A camera head swings from two of these hangers at a crane's nose, its yoke astride the pair. Heights are from the swing axis. Each hanger is fixed to the side of a bar, 100 mm long and between 77 and 95 mm up, with M5 threads at 0 and ±40 mm, 86 up. It holds an axle, 16.04 mm at its seat, with a 24 mm head on the bar's side, and an 8 mm stop pin 33 mm above the axis. A 56 mm friction disc, 2 mm thick, lies against its outer face, 10 mm out from the bar, and the head's yoke swings just beyond. The pair carries 12 kg. At the end of the swing each pin takes about 560 N, and each axle is drawn outward with 1.3 kN. Outdoors, 300 a year.

The outer face is a friction surface, and the inner one sets the axle square, as the axle's head is drawn against it, so I mill the hanger from 10 mm 6061-T6 plate and ream both holes. The axle presses into 16 mm and the pin into 7.98 mm, and neither can work loose as the head rocks.

A 38 mm radius round the axis backs the whole 56 mm disc with 10 mm to spare. Above, the plate widens to 100 mm to use the bar's full length, so the three screws resist the pin's knocks on the longest base. Their heads are sunk 5 mm, flush with the face, so that nothing stands out to catch a cable or a hand. The yoke moves only 2 mm away, but it reaches just 42 mm up and would pass well below them anyway.

Two windows lighten the upper half. They leave an 18 mm rib between them, straight above the pin, and a 13 mm leg at each side. The yoke pushes the pin sideways and the axle the other way, which leaves a twist of 560 N x 33 mm = 18.5 N m. The side legs carry it, one pulled and one pushed, to the outer screws, 80 mm apart, which take about 230 N each; the middle screw hardly feels it. The 1.3 kN pull squeezes the plate between axle head and disc.

The model, in CadQuery:

```python
"""Nose hanger."""

import math
import cadquery as cq

CLEAR = {3: 3.4, 4: 4.5, 5: 5.5, 6: 6.6, 8: 9, 9.525: 10, 12: 13.5, 16: 17.5}
COUNTERBORE = {3: 6.5, 4: 7.5, 5: 9.5, 6: 11, 8: 15}
SEAT_FIT = 0.02
AXIS_Z = -29
INNER = (56, 78, 2.5, 2.5)
HUB_Z = -145
NOSE_BAR, NOSE_BAR_H, NOSE_HANGER_T, NOSE_HANGER_HALF, NOSE_HANGER_R, NOSE_SCREW_STEP = 45, 18, 10, 50, 38, 40
SWING_PIN_R = 33
SWING_PIN_D = 8
NOSE_AXLE_D = 16


def tangent(point, radius):
    """Where a line from a point below touches the right side of a circle round the origin."""
    angle = math.atan2(point[1], point[0]) + math.acos(radius / math.hypot(*point))
    return radius * math.cos(angle), radius * math.sin(angle)


def low_of(tube):
    return AXIS_Z - tube[1] / 2


NOSE_BAR_TOP = low_of(INNER) + NOSE_BAR_H
NOSE_BOLTS = [(k * NOSE_SCREW_STEP, low_of(INNER) + NOSE_BAR_H / 2 - HUB_Z) for k in (-1, 0, 1)]
HANGER_FACE = NOSE_BAR + NOSE_HANGER_T


def make_nose_hanger():
    knee = (NOSE_HANGER_HALF, 36)
    touch = tangent((knee[0], -knee[1]), NOSE_HANGER_R)
    top = NOSE_BAR_TOP - HUB_Z
    back = cq.Workplane("XZ", origin=(0, -NOSE_BAR, 0))
    front = cq.Workplane("XZ", origin=(0, -HANGER_FACE, 0))

    plate = (
        back.moveTo(touch[0], -touch[1])
        .lineTo(*knee)
        .lineTo(NOSE_HANGER_HALF, top)
        .lineTo(-NOSE_HANGER_HALF, top)
        .lineTo(-knee[0], knee[1])
        .lineTo(-touch[0], -touch[1])
        .threePointArc((0, -NOSE_HANGER_R), (touch[0], -touch[1]))
        .close()
        .extrude(NOSE_HANGER_T)
    )
    knees = cq.selectors.BoxSelector(
        (-knee[0] - 1, -HANGER_FACE - 1, knee[1] - 1),
        (knee[0] + 1, -NOSE_BAR + 1, knee[1] + 1),
    )
    plate = plate.edges("|Y").edges(knees).fillet(30)
    plate = plate.edges("|Y").edges(">Z").fillet(4)

    window = (
        back.polyline([(9, 52), (37, 41), (37, 76), (9, 76)])
        .close()
        .extrude(NOSE_HANGER_T)
        .edges("|Y")
        .fillet(4)
    )
    plate = plate.cut(window).cut(window.mirror("YZ"))

    return (
        plate.copyWorkplane(front)
        .pushPoints([(0, 0)])
        .hole(NOSE_AXLE_D)
        .copyWorkplane(front)
        .pushPoints([(0, SWING_PIN_R)])
        .hole(SWING_PIN_D - SEAT_FIT)
        .copyWorkplane(front)
        .pushPoints(NOSE_BOLTS)
        .cboreHole(CLEAR[5], COUNTERBORE[5], 5)
    )


result = make_nose_hanger()
```
